Please close the outer end of the right wing with a light, rounded tip. Learners will scrape it on the ground, so the workshop must be able to cut it off and glue on a new one.

It joins the flat end face of the last rib. The wing's section there, as mm aft of the leading edge, mm up and corner radius, is: 400, −1; 160, −24, R690; 75, −24, R450; 22, −15.5, R130; −14, −3, R11; 22, 20, R90; 77, 33, R290; 205, 33, R950; 400, 1.

The aileron takes up the last 50 mm of chord. It ends 2 mm short of the joint and swings 20° up and down. Lift on the tip is about 8 N in a 4 g pull-up. It works outdoors, near petrol and exhaust oil. 100 a year.

With 8 N of lift and the furthest place from the centreline, weight matters more than strength. I choose rigid closed-cell polyurethane foam, routed from a block and painted. Polystyrene foam won't do: petrol dissolves it wherever a scrape has opened the paint. Routed polyurethane needs no mould at 100 a year, and it sands and glues with hand tools when it has been scraped.

The inner face is the full wing section, so it covers the end of the rib and gives the widest glue joint. It is flat, so the aileron keeps its 2 mm gap through the whole swing.

From there the tip stands out 70 mm. The section shrinks along a quarter-ellipse towards a point 135 mm aft of the leading edge, which rounds it both in plan and from the front. I stop at 22% of full size. That leaves a small flat end, about 84 mm long and 13 mm thick, where a true point would be fragile in foam and slow to rout. If the trailing edge shrank too, it would thin from 2 mm at the joint to 0.45 mm at the flat end, and foam that thin crumbles under the cutter. So I keep this edge 2 mm thick all the way out, which brings it forward by up to 6 mm at the flat end.

The model, in CadQuery:

```python
"""Right wing tip.

x runs forward from the leading edge, so places aft of it are negative; z is up. The joint lies on y = 0, and the tip stands out toward -y."""

import math
import cadquery as cq

CHORD = 400
WING = [(-CHORD, -1), (-160, -24, 690), (-75, -24, 450), (-22, -15.5, 130), (14, -3, 11), (-22, 20, 90), (-77, 33, 290), (-205, 33, 950), (-CHORD, 1)]
WING_TIP, TIP_ANGLES = (70, -135), range(0, 80, 11)  # how far a tip stands out, and the x that its section shrinks towards


def course(corners, aft):
    """A line that turns left at its corners (x, y, radius), from aft and back to it: its start, three points of each arc, its end."""
    points = [cq.Vector(*corner[:2]) for corner in corners]
    ways = [(b - a).normalized() for a, b in zip(points, points[1:])]
    inward = [cq.Vector(-way.y, way.x) for way in ways]
    arcs = []
    for k, (_, _, radius) in enumerate(corners[1:-1]):
        lead = radius * math.tan(ways[k].getAngle(ways[k + 1]) / 2)
        centre = points[k + 1] - ways[k] * lead + inward[k] * radius
        arcs.append([centre - n * radius for n in (inward[k], (inward[k] + inward[k + 1]).normalized(), inward[k + 1])])
    start, end = (points[k] + ways[k] * ((aft - points[k].x) / ways[k].x) for k in (0, -1))
    return start, arcs, end


def outline(corners, aft, y):
    """The closed wire of a section that stands at y."""
    start, arcs, end = course(corners, aft)
    line = cq.Workplane("XZ", origin=(0, y, 0)).moveTo(start.x, start.y)
    for a, b, c in arcs:
        line = line.lineTo(a.x, a.y).threePointArc((b.x, b.y), (c.x, c.y))
    return line.lineTo(end.x, end.y).close().val()


def tip(section, reach, pole):
    """The section shrinks outward, but is cut off further forward, so that its trailing edge keeps its thickness."""
    (rear, low), (_, high) = section[0], section[-1]
    flare = (section[-2][1] - high) / (section[-2][0] - rear) - (section[1][1] - low) / (section[1][0] - rear)  # thickness gained per mm forward
    wires = []
    for angle in map(math.radians, TIP_ANGLES):
        size = math.cos(angle)
        aft = pole + (rear - pole) * size + (high - low) * (1 - size) / flare
        corners = [(pole + (x - pole) * size, *(v * size for v in rest)) for x, *rest in section]
        wires.append(outline(corners, aft, -reach * math.sin(angle) / math.sin(math.radians(TIP_ANGLES[-1]))))
    return cq.Workplane(obj=cq.Solid.makeLoft(wires))


result = tip(WING, *WING_TIP)
```
